A side brush sweeps dirt from skirtings into a robot vacuum cleaner's path. This part holds its bristles and fits on the drive shaft. Heights are from the floor, on the brush's axis.

- Three bundles of nylon bristles, 3 mm thick, 120 degrees apart, start 11 mm from the axis, dip by 10 degrees and reach 84 mm out.
- Shaft: a 6 mm hexagon from 10.4 down to 6.9 mm, with a 1.7 mm pilot hole in its end. Above the hexagon it is round, 9.8 mm across, and a felt washer 17 mm across lies round it from 10.4 to 12.4 mm.
- The robot's underside is at 10 mm, with a 19 mm hole round the shaft.
- It turns one way at 175 rpm with 0.02 N m, and up to 0.08 N m when jammed.
- Bristles strike chair legs all day and must neither come out nor break at the root.
- The owner replaces the brush with a screwdriver.
- 100,000 a year go into new machines.

Bristles break where they leave a stiff holder, so the holder itself should give. The hub is moulded in TPE straight over the three bundles, which also saves clamping or gluing them. Common TPE would let the bristles go, though: it doesn't stick to nylon, and it doesn't reach the inner bristles of a loose bundle. So the last 1 mm of each bundle's root is melted into one piece before moulding, and the TPE is a grade that bonds to nylon. Such grades peel off nylon at about 3 N per millimetre of width, which makes 28 N round a 3 mm root; the jammed drive pulls a bundle that is caught at the body's edge with 80 / 10 = 8 N.

Each bundle lies 11 mm deep in a sleeve 5 mm thick that runs out to 22 mm from the axis. The sleeve bends with the bristles at a chair leg. Its price is clearance: its end hangs 2.3 mm above the floor.

The body is 20 mm across and stays 0.6 mm below the robot's underside; the tops of the sleeves come closer, to 0.4 mm. Only a 16 mm step rises into the 19 mm hole, up to the felt washer.

A hexagonal socket, 6.2 mm across flats and 3.5 mm deep, takes the torque. A single 2.2 mm screw from below only holds the hub up. Its head is sunk 1.9 mm deep, clear of the floor, and bears on 1.5 mm of material under the shaft.

In TPE neither would hold. At 0.08 N m the shaft's corners would press on the socket with 80 / 21 = 3.8 MPa, while a TPE that bends this easily has a modulus of only 5 to 10 MPa; once the walls gave by 0.4 mm, the shaft would slip round. The screw's head could pull into the soft floor too. So the socket, the floor under the shaft and the screw's recess are in a core of PA6, from 3.5 to 10.4 mm high, and the TPE is moulded round this core and the bundles. It bonds to the core as well, so the model builds the core by itself and then joins it with the TPE into one solid. PA6 yields at about 40 MPa even when damp, so the shaft's corners only bed in by some 0.01 mm. The core is itself a hexagon, 12 mm across flats, and turns the soft body even without the bond: its larger flats press with only 80 / 166 = 0.5 MPa.

The socket has 0.2 mm of play, because PA6 doesn't stretch over the shaft as TPE does. Socket and shaft both taper by 0.6 degrees a side. With 0.05 mm of play, sizes that are 0.1 mm out would stop the hub 0.05 / 0.021 = 2.4 mm short of its place.

The model, in CadQuery:

```python
"""Side hub. TPE moulded round a PA6 core and over the melted roots of three tufts"""

from math import cos, radians, sin, tan
import cadquery as cq

DRAFT = 0.6  # degrees on hidden faces
PLAY = 0.2  # between moulded pieces
SMALL_CLEAR = 2.5
SMALL_BOSS = 4.6
DRIVE_HEX = 6
SIDE_HUB_D = 20
SIDE_HUB_Z = (3.5, 10.4)
TUFT_ROOT = (11, 22)
TUFT_D = 3
TUFT_Z = 8.6
TUFT_DIP = 10


def slope(angle):
    return tan(radians(angle))


def hub_waist():
    """The height at which the sleeves' axes leave the round body, and at which it is widest."""
    return TUFT_Z - SIDE_HUB_D / 2 * slope(TUFT_DIP)


low, top = SIDE_HUB_Z

hub = (
    cq.Workplane("XZ")
    .polyline(
        [
            (0, low),
            (SIDE_HUB_D / 2 - 1, low),
            (SIDE_HUB_D / 2, hub_waist()),
            (SIDE_HUB_D / 2 - 0.3, top - 1),
            (8, top - 1),
            (8, top),
            (0, top),
        ]
    )
    .close()
    .revolve(360, (0, 0), (0, 1))
    .faces("<Z")
    .edges()
    .fillet(1.5)
)

# takes the shaft and the screw
drive = (
    cq.Workplane("XY", origin=(0, 0, top))
    .polygon(6, (DRIVE_HEX + PLAY) / cos(radians(30)))
    .extrude(-3.5, taper=DRAFT)
)
hub = (
    hub.faces("<Z")
    .workplane(origin=(0, 0, low))
    .cboreHole(SMALL_CLEAR, SMALL_BOSS + 0.4, 1.9)
    .cut(drive)
)

# each tuft runs outward and down from the brush's axis
outward = cq.Vector(cos(radians(TUFT_DIP)), 0, -sin(radians(TUFT_DIP)))
axis_point = cq.Vector(0, 0, TUFT_Z)
root, tip = TUFT_ROOT
sleeve_length = tip - 7
sleeve_r = (TUFT_D + 2) / 2
sleeve = cq.Workplane(
    obj=cq.Solid.makeCone(
        sleeve_r + sleeve_length * slope(DRAFT),
        sleeve_r,
        sleeve_length,
        axis_point + outward * 7,
        outward,
    )
)
tuft_hole = cq.Workplane(
    obj=cq.Solid.makeCylinder(TUFT_D / 2, tip - root, axis_point + outward * root, outward)
)

for k in range(3):
    hub = hub.union(sleeve.rotate((0, 0, 0), (0, 0, 1), 120 * k))
for k in range(3):
    hub = hub.cut(tuft_hole.rotate((0, 0, 0), (0, 0, 1), 120 * k))

result = hub
```
